Grinding dust falls on top of our gripper, where two jaws stand up out of a long channel. We need the fixed cover. Origin: centre of the top face.

- **Below:** a flat face, 206 long with its end plates and 58 wide. Beyond x = ±96, two ears stand up 48.4 apart. M3 threads at (±21.5, ±16) and (±99, ±18.5), for countersunk screws with 6.72 mm heads.
- **Jaws:** 25.7 wide where they pass through, from x = 28.5 to 80 closed, moving 8 outward; the same on the other side.
- **Above:** a plastic slider travels with each jaw, pressed down lightly by a rubber ring. It is 89 x 34, centred at x = 55 closed and 63 open. It must cover the opening everywhere.
- **Mounting screws:** 11 mm counterbores at (±50, ±28) must stay reachable from above.
- **Jaw tops:** 1.5 above the face; the slider's underside must clear them.

The sliders rub on this part in abrasive dust, so it is stainless 304 sheet, laser cut flat. At 2 mm thick it lifts the sliders 0.5 clear of the jaw tops and gives the M3 heads room to sink. The countersinks are 6.8 mm across, because the sliders run straight over the screws.

The outline is 206 x 48, which leaves 0.2 a side between the ears. Each window spans x = 28 to 96 and is 26.4 wide, 0.35 a side more than the jaw. The slider overlaps it by 3.8 mm along the sides. At the ends the least overlap is 3.5 mm, at the outer end when closed.

Four notches of 12 mm diameter bite 2 mm into the long edges and keep the mounting counterbores free. At the notches 8.8 mm of sheet remains beside the window.

The model, in FreeCAD:

```python
"""Top cover."""

import FreeCAD as App
import Part
from FreeCAD import Vector

HEAD_L = 192
MOUNT_X, MOUNT_Y = 50, 28
PLATE_T = 7
COVER_W = 48
COVER_T = 2
COVER_NOTCH = 12
COVER_L = HEAD_L + 2 * PLATE_T
WINDOW_IN, WINDOW_OUT, WINDOW_W, WINDOW_R = 28, 96, 26.4, 0.5
COVER_MID, COVER_END = (21.5, 16), (99, 18.5)
COVER_SINK = 6.8
M3_HOLE = 3.4


def four(x, y):
    return [(x, y), (-x, y), (-x, -y), (x, -y)]


MOUNTS = four(MOUNT_X, MOUNT_Y)
COVER_SCREWS = four(*COVER_MID) + four(*COVER_END)


def hole(x, y, z, d, deep, lead=0.0):
    """A hole below the given point, with a chamfer at its mouth."""
    tool = Part.makeCylinder(d / 2, deep, Vector(x, y, z - deep))
    if lead:
        tool = tool.fuse(Part.makeCone(d / 2, d / 2 + lead, lead, Vector(x, y, z - lead)))
    return tool


def window(x):
    """A window with rounded corners, centred at x."""
    length = WINDOW_OUT - WINDOW_IN
    box = Part.makeBox(length, WINDOW_W, COVER_T, Vector(x - length / 2, -WINDOW_W / 2, 0))
    corners = [e for e in box.Edges if e.BoundBox.ZLength > COVER_T / 2]
    return box.makeFillet(WINDOW_R, corners)


cover = Part.makeBox(COVER_L, COVER_W, COVER_T, Vector(-COVER_L / 2, -COVER_W / 2, 0))
for x, y in MOUNTS:
    cover = cover.cut(Part.makeCylinder(COVER_NOTCH / 2, COVER_T, Vector(x, y, 0)))
for side in (-1, 1):
    cover = cover.cut(window(side * (WINDOW_IN + WINDOW_OUT) / 2))
for x, y in COVER_SCREWS:
    cover = cover.cut(hole(x, y, COVER_T, M3_HOLE, COVER_T, (COVER_SINK - M3_HOLE) / 2))

result = cover.removeSplitter()
Part.show(result)
```
